- Base of a turning camera head on a robot's mast.
- Datum: the pan axis at the plate's upper face; x forward.
- Below: a square aluminium foot, 168 × 168, with a 146 hole in the middle and four M8 threads on a 136 square. The plate lies flat on it.
- Above, in the middle: a fixed spindle. Its pilot is 29.95 across and 4 long, its flange 48 across, with four M4 threads on a 40 circle, at 45° to x.
- Above, round it: a drum, 156 outside and 140 inside, with four M4 threads on a 148 circle, on the x and y axes.
- Water that gets into the drum must run out, to the rear.
- Load: a head of 8 kg, and a shove of 160 N at 169 above the plate.
- Outdoors. 100 a year.

The plate joins three things that must share one axis, and sheds water. It needs a true pilot bore, countersinks and a groove, so it is milled from 6061 plate.

Outside it matches the foot: 168 square, with 4 mm corners. The spindle's pilot enters a 30 mm bore.

The eight M4 screws come from below with countersunk heads, since the drum's lie partly over the foot and would hold the plate off it. Four 9 mm holes take the M8 bolts at the corners, outside the drum, so the finished head comes off with four bolts.

It is 12 thick. A shove puts 160 × 0.169 = 27 Nm on the spindle. Even if only the flange's 48 mm of width carried that, it would be 27,000 / 1,152 = 23 MPa.

A groove, 5 wide and 2 deep, runs from inside the drum, under its wall, and out at the rear edge.

The part in build123d (millimetres):

```python
"""Pan plate."""

import math
from build123d import *

SIDES = (-1, 1)  # right, left
SHEET = 2
HEAD_PLATE = 168
PAN_PLATE_T = 12
HEAD_BOLTS = 136
SPINDLE_PILOT = 30
DRUM_PCD = 148
WEEP, WEEP_AT = (5, 2), (-60, 20)  # a groove under the drum's rear
SPINDLE_PCD = 40
CLEAR = {2: 2.4, 3: 3.4, 4: 4.5, 5: 5.5, 6: 6.6, 8: 9, 10: 11}
FLIP = Rot(180, 0, 0)


def spots(place, points, z=0):
    return [place * Pos(x, y, z) for x, y in points]


def moved(places, z):
    return [place * Pos(0, 0, z) for place in places]


def behind(places, depth):
    """The same places on the far face of a wall."""
    return [place * Pos(0, 0, -depth) * FLIP for place in places]


def polar(r, angle):
    return r * math.cos(math.radians(angle)), r * math.sin(math.radians(angle))


def circle_of(pcd, count, start=0):
    return [polar(pcd / 2, start + 360 * k / count) for k in range(count)]


def corners(length, width):
    return [(x * length / 2, y * width / 2) for x in SIDES for y in SIDES]


HERE = Location()


def turned(*profile, mode=Mode.ADD):
    """Revolves a profile of (diameter, z) about z; a third number chamfers that corner."""
    points, outline = [Vector(p[0] / 2, p[1]) for p in profile], []
    for k, (point, corner) in enumerate(zip(points, profile)):
        beside = (points[k - 1], points[(k + 1) % len(points)])
        outline += [point + (other - point).normalized() * corner[2] for other in beside] if len(corner) > 2 else [point]
    with BuildSketch(Plane.XZ) as section:
        Polygon(*outline, align=None)
    revolve(section.sketch, Axis.Z, mode=mode)


def slab(outline, z0, z1, r=0, place=HERE, mode=Mode.ADD):
    """Extrudes a polygon, or a rectangle of (length, width), with corners of radius r."""
    with BuildSketch(Plane(place).offset(z0)) as shape:
        Polygon(*outline, align=None) if len(outline) > 2 else Rectangle(*outline)
        if r:
            fillet(shape.vertices(), r)
    extrude(shape.sketch, z1 - z0, dir=Plane(place).z_dir, mode=mode)


def slots(places, length, width, depth=SHEET):
    with BuildSketch(*moved(places, 0.5)) as shape:
        SlotOverall(length, width)
    extrude(shape.sketch, -depth - 0.5, mode=Mode.SUBTRACT)


def sunk(places, *profile):
    with BuildPart() as cutter:
        turned(*profile)
    with Locations(*places):
        add(cutter.part, mode=Mode.SUBTRACT)


def holes(places, d, depth=SHEET):
    sunk(places, (0, 0.5), (d, 0.5), (d, -depth), (0, -depth))


def countersunk(places, d, depth):
    head = 2.24 * d
    sunk(places, (0, 0.5), (head, 0.5), (head, 0), (CLEAR[d], (CLEAR[d] - head) / 2), (CLEAR[d], -depth), (0, -depth))


with BuildPart() as plate:
    slab((HEAD_PLATE, HEAD_PLATE), -PAN_PLATE_T, 0, 4)
    holes([HERE], SPINDLE_PILOT, PAN_PLATE_T)
    slots([Pos(WEEP_AT[0] - HEAD_PLATE / 4, WEEP_AT[1])], HEAD_PLATE / 2 + WEEP[0], *WEEP)  # drains the drum
    holes(spots(HERE, corners(HEAD_BOLTS, HEAD_BOLTS)), CLEAR[8], PAN_PLATE_T)
    countersunk(behind(spots(HERE, circle_of(SPINDLE_PCD, 4, 45) + circle_of(DRUM_PCD, 4)), PAN_PLATE_T), 4, PAN_PLATE_T)

result = plate.part
```
